- Ties the two guide blocks of one vertical rail together and carries one side of a lift carriage.
- Datum: midpoint between the blocks, on their front faces; x across, y forward, z up.
- Blocks: centres at z ±60, each 44 wide and 77.5 long, with M5 threads 6 deep at x ±16, 18 above and below its centre.
- Carriage plate: rear face at y 22; M6 screws arrive at x ±13.5, z -12 and 60.
- On one of the two rails, a 6 mm grease pipe crosses along x at y 18, z -24.
- Tilting moment in normal running: 77 N m, or 640 N at each block.
- Two per lift, 400 a year.

The 22 mm between blocks and carriage plate sets the thickness. A bar of 6061, 44 x 22 x 198 mm, covers both blocks. It is milled, since the block face and the plate face must be parallel.

Eight M5 screws hold it to the blocks. Their heads are sunk 7 mm, below the plate's face, and the remaining 15 mm lets a 20 mm screw enter 5 mm of the 6 mm thread.

The carriage plate's four M6 screws go into blind threads 14 mm deep. Even with the drill's run-out they stay inside the 22 mm.

An 8 x 8 mm groove across the front face gives the grease pipe 1 mm all round. It passes between the screw holes, so it cuts none of them.

The model, in OpenSCAD:

```openscad
/*
Side cheek. Joins the two guide blocks of one rail, and sets the carriage plate off the ball nut.

Here y points to the rear, against the brief's y: the blocks' front faces lie at y 0, the carriage plate's rear face at y -22.
*/

$fn = 96;
eps = 0.01;

SIDES = [-1, 1];
PITCH = 1;  // M6
CLEAR = 5.5;  // M5
COUNTERBORE = 10;  // M5
DRILL_POINT = 140;
THREAD_DEPTH = 14;
BLOCK_W = 44;
BLOCK_HOLES = [for (i = SIDES, k = SIDES) [i * 16, k * 18]];
BLOCK_ZS = [515, 635];
CHEEK_T = 22;
CHEEK_L = 198;
CHEEK_Z = (BLOCK_ZS[0] + BLOCK_ZS[1]) / 2;
CHEEK_SINK = 7;
CHEEK_SCREWS = [for (i = SIDES, z = [-12, 60]) [i * 13.5, z]];
NUT_Z = 556;
BALL_FLANGE_T = 10;
GREASE_GROOVE = 8;
GREASE_Z = NUT_Z - BALL_FLANGE_T / 2;

cheek_block_screws = [for (middle = BLOCK_ZS, p = BLOCK_HOLES) [p[0], middle - CHEEK_Z + p[1]]];


// Places on the front face, given as [x, z], with the z axis pointing out of it.
module on_front(points) {
    for (p = points)
        translate([p[0], -CHEEK_T, p[1]])
            rotate([90, 0, 0])
                children();
}

module drill(d, depth, blind = false) {
    point = blind ? d / 2 / tan(DRILL_POINT / 2) : 0;
    rotate_extrude()
        polygon([[0, -depth - point], [d / 2, -depth], [d / 2, eps], [0, eps]]);
}

// A blind thread, drilled three pitches deeper.
module tap(size, pitch, depth) {
    drill(size - pitch, depth + 3 * pitch, blind = true);
    drill(size, depth);
}

module counterbore(clear, head, depth, sink) {
    drill(clear, depth + eps);
    drill(head, sink);
}

module cheek() {
    difference() {
        translate([-BLOCK_W / 2, -CHEEK_T, -CHEEK_L / 2])
            cube([BLOCK_W, CHEEK_T, CHEEK_L]);
        // the grease pipe's way
        translate([-BLOCK_W / 2 - eps, -CHEEK_T - eps, GREASE_Z - CHEEK_Z - GREASE_GROOVE / 2])
            cube([BLOCK_W + 2 * eps, GREASE_GROOVE + eps, GREASE_GROOVE]);
        on_front(cheek_block_screws)
            counterbore(CLEAR, COUNTERBORE, CHEEK_T, CHEEK_SINK);
        on_front(CHEEK_SCREWS)
            tap(6, PITCH, THREAD_DEPTH);
    }
}

cheek();
```
